We need the upper right-hand beam of a welded machine bed. A travelling bridge runs along it. Measure from its near end and its underside.

It stands on two legs centred at 471 and 2,671 and on a hollow, vented post at 1,571, each 200 long and 100 wide on top. A table seat lies along its top at 200. End plates close it at 0 and 3,142. Cross members meet its inner face. On its outer face a 75 high rail pad is centred at 157. Below that, two buffer brackets take M8 screws at 88 and 3,091, at heights 53 and 81, and two M8 switch dogs sit at 201 and 2,916, height 25.

The worst load is 1 kN from the bridge, anywhere along the beam. The rail on it should not move by more than a few hundredths. Indoor workshop, painted with the bed. 60 a year.

The leg tops and the table seat set a height of 200, and the legs are 100 wide, so a stock 200 x 100 hollow section fits without any fabrication. It is S235, which welds easily, sawn to 3,142.

A 3 mm wall is enough. Between a leg and the post 900 mm are free, and 1 kN in the middle gives 1,000 x 900³ / (48 x 206,000 x 9.5 x 10⁶) = 0.008 mm. At the overhanging ends it is about 0.009 mm.

Nobody can reach inside once the end plates are on, and 3 mm is too thin for an M8 thread. The six screw places are therefore 11 mm holes for blind rivet nuts, drilled in the outer wall only.

During welding, hot air gets out through these six holes, which stay open until the nuts are set. The 7 mm hole in the underside at mid-length is a second way out, which the beam could do without. It opens into the hollow post, where it can't be seen and collects no dirt.

The part in CadQuery (millimetres):

```python
"""Side beam right. The origin is the middle of the tube: z runs along it away from the near end, y points down and x outward.

Bed sizes such as BRIDGE_Y and UPPER_Z count from the near end plate's outer face, 4 before the beam, and from the floor.
"""

import cadquery as cq

RIVET_NUT_D = 11
BED_L = 3150
TUBE_W, TUBE_H, TUBE_WALL = 100, 200, 3
UPPER_Z = 505
END_T = 4
BEAM_RUN = BED_L - 2 * END_T
VENT_D = 7
BRIDGE_Y, X_RANGE = 2950, (-2700, 45)  # where the bridge stands at 0, and its travel from there, buffer to buffer
DOG_BACK = 15  # the bridge's switch meets a dog at each end 22 before the buffer, which is the braking distance from 300 mm/s
UPRIGHT_FOOT_W = 95
X_HOME = (-60, 530)
BRACKET_T = 8
BRACKET_HOLES = [(33, -14), (33, 14)]
BUFFER = (40, 30)
X_BUFFER_Z = 572
X_BRACKET_YS = (BRIDGE_Y + X_RANGE[0] - UPRIGHT_FOOT_W - BUFFER[1], BRIDGE_Y + X_RANGE[1] + UPRIGHT_FOOT_W + BUFFER[1] + BRACKET_T)


def box_tube(w, h, wall, length):
    """A rectangular hollow section along z, about the origin."""
    bore = cq.Workplane("XY").box(w - 2 * wall, h - 2 * wall, length).edges("|Z").fillet(wall)
    return cq.Workplane("XY").box(w, h, length).edges("|Z").fillet(2 * wall).cut(bore)


X_BRACKET_POINTS = [(y - u, X_BUFFER_Z + v) for y in X_BRACKET_YS for u, v in BRACKET_HOLES]


def x_dogs(side):
    return [(BRIDGE_Y + end + back + side * X_HOME[0], X_HOME[1]) for end, back in zip(X_RANGE, (DOG_BACK, -DOG_BACK))]


side = 1

nuts = [(UPPER_Z + TUBE_H / 2 - z, y - BED_L / 2) for y, z in X_BRACKET_POINTS + x_dogs(side)]

result = (
    box_tube(TUBE_W, TUBE_H, TUBE_WALL, BEAM_RUN)
    .copyWorkplane(cq.Workplane("YZ", origin=(side * TUBE_W / 2, 0, 0)))
    .pushPoints(nuts)
    .circle(RIVET_NUT_D / 2)
    .cutBlind(-side * TUBE_WALL)
    .copyWorkplane(cq.Workplane("ZX", origin=(0, TUBE_H / 2, 0)))
    .circle(VENT_D / 2)
    .cutBlind(-TUBE_WALL)
)
```
